Background: the rotor core of a two-pole DC motor is a stack of these sheets, 84 mm high, turning at up to 4,800 rpm.

What the sheet must do:
- Carry 2.16 mWb a pole from magnets that span 135 degrees each, with their inner faces at a radius of 25.75 mm.
- Sit on a 15 mm shaft whose knurl bites into the bore.
- Hold 26 coils in 13 slots. Each slot takes 40 wires of 0.8 mm, a 0.25 mm liner and a 0.5 mm wedge, and the wire is laid in from outside.
- Let the stack be skewed by one slot pitch, with every sheet alike.
- Keep losses low in a field that alternates at 80 Hz.

About 336,000 sheets are needed a year.

At 336,000 a year a progressive die pays, and it pierces bore and slots before it blanks the sheet. M400-50A, 0.5 mm thick, keeps eddy losses small at 80 Hz.

The outside is 50 mm, which leaves a 0.75 mm air gap. Iron and copper then compete for the rest. The slot roots lie at a radius of 14.6, so the yoke is 7.1 mm deep and works at 2.16 mWb/(2 x 7.1 x 84) = 1.8 T. The teeth are 3 mm wide and parallel, at about the same density. That leaves slots of some 54 mm² for 20 mm² of copper with its liner and wedge.

The mouth is 2.2 mm, wide enough to lay in 0.8 mm wire. The bore is plain and round, without a key, so each sheet can be turned a little from the last for the skew.

The model, in FreeCAD:

```python
"""Lamination."""

import FreeCAD as App
import Part
from FreeCAD import Vector
from math import cos, radians, sin, tan

CORE_BORE = 15
CORE_D = 50
SHEET_T = 0.5
SLOTS = 13
TOOTH_W, SLOT_ROOT_R, SLOT_TOP_R, SLOT_CORNER_R, SLOT_MOUTH = 3, 14.6, 23.3, 0.9, 2.2


def outline(points):
    """A polygon; a third number rounds that corner."""
    corners = [Vector(p[0], p[1], 0) for p in points]
    bends = []
    for i, (x, y, *radius) in enumerate(points):
        corner = corners[i]
        if not radius:
            bends.append((corner, None, corner))
            continue
        r = radius[0]
        back = (corners[i - 1] - corner).normalize()
        ahead = (corners[(i + 1) % len(corners)] - corner).normalize()
        half_angle = back.getAngle(ahead) / 2
        setback = r / tan(half_angle)
        middle = corner + (back + ahead).normalize() * (r / sin(half_angle) - r)
        bends.append((corner + back * setback, middle, corner + ahead * setback))
    edges = []
    for i, (start, middle, end) in enumerate(bends):
        edges.append(Part.LineSegment(bends[i - 1][2], start).toShape())
        if middle is not None:
            edges.append(Part.Arc(start, middle, end).toShape())
    return Part.Face(Part.Wire(edges))


def slot_corners(inset=0.0):
    """The slot that lies along +X, made smaller all round by inset: (x, y, corner radius)."""
    half_pitch, root, top = radians(180 / SLOTS), SLOT_ROOT_R + inset, SLOT_TOP_R - inset
    flank = lambda x: x * tan(half_pitch) - (TOOTH_W / 2 + inset) / cos(half_pitch)
    r = SLOT_CORNER_R - inset
    return [(root, -flank(root), r), (top, -flank(top), r), (top, flank(top), r), (root, flank(root), r)]


sheet = Part.makeCylinder(CORE_D / 2, SHEET_T)
bore = Part.makeCylinder(CORE_BORE / 2, SHEET_T + 2, Vector(0, 0, -1))

# One slot with its mouth, running past both sides of the sheet
slot = outline(slot_corners()).extrude(Vector(0, 0, SHEET_T + 2))
mouth = Part.makeBox(
    2 * (CORE_D / 2 - SLOT_TOP_R) + 1,
    SLOT_MOUTH,
    SHEET_T + 2,
    Vector(SLOT_TOP_R - 0.5, -SLOT_MOUTH / 2, 0),
)
slot = slot.fuse(mouth).removeSplitter()
slot.translate(Vector(0, 0, -1))

slots = [slot.rotated(Vector(0, 0, 0), Vector(0, 0, 1), i * 360 / SLOTS) for i in range(SLOTS)]
result = sheet.cut([bore] + slots)
Part.show(result)
```
